Needed: 360 small connecting rods a year. They work in pairs, and each pair pulls one gripper finger shut.

- Each rod joins two parallel 3 mm hardened pins, 16 mm apart. One pin runs in a moving crosshead, the other in the finger's lever.
- The pins are 8 mm long and turn in crosshead and lever, so they must not turn or slide in the rods.
- Crosshead and lever are 3 mm thick and lie between the two rods, with 0.2 mm to spare on each side.
- The pair passes a window 9.2 mm wide.
- Peak pull in a grip is 217 N a pair.
- The room gets wet from spills and drains by itself.

A pull of 109 N per rod is light, so handling and pin grip set the size. Each rod is a plain flat bar with round ends, 2 mm thick and 5.6 mm wide. The metal beside a hole is 5.2 mm² in section and sees 21 MPa.

Two rods and the 3.4 mm between them measure 7.4 mm. That passes the window, and the 8 mm pins reach through both.

The rods hold the pins by a press fit: both holes are reamed to 2.98 mm. Pins and rods then form one stiff frame, with no clips or heads to catch in the window. The reaming is done in a jig, because two rods of unequal length would skew the pins.

Stainless 304 suits a place that gets wet. The outline is symmetrical, so a rod can't be fitted the wrong way round. It is laser-cut, and tumbling removes the burrs that would rub on the lever.

The part in FreeCAD (millimetres):

```python
"""Finger rod."""

import FreeCAD as App
import Part
from FreeCAD import Vector

PIN_PRESS = 0.02
PIVOT = 3
ROD = 16
ROD_THICK = 2
ROD_R = 2.8


def rod_holes():
    r = (PIVOT - PIN_PRESS) / 2
    return [Part.makeCylinder(r, ROD_THICK + 1, Vector(x, 0, -0.5)) for x in (0, ROD)]


def rod_outline():
    edges = [
        Part.LineSegment(Vector(0, -ROD_R, 0), Vector(ROD, -ROD_R, 0)).toShape(),
        Part.Arc(Vector(ROD, -ROD_R, 0), Vector(ROD + ROD_R, 0, 0), Vector(ROD, ROD_R, 0)).toShape(),
        Part.LineSegment(Vector(ROD, ROD_R, 0), Vector(0, ROD_R, 0)).toShape(),
        Part.Arc(Vector(0, ROD_R, 0), Vector(-ROD_R, 0, 0), Vector(0, -ROD_R, 0)).toShape(),
    ]
    return Part.Face(Part.Wire(edges))


rod = rod_outline().extrude(Vector(0, 0, ROD_THICK))
rod = rod.cut(rod_holes())

result = rod
Part.show(result)
```
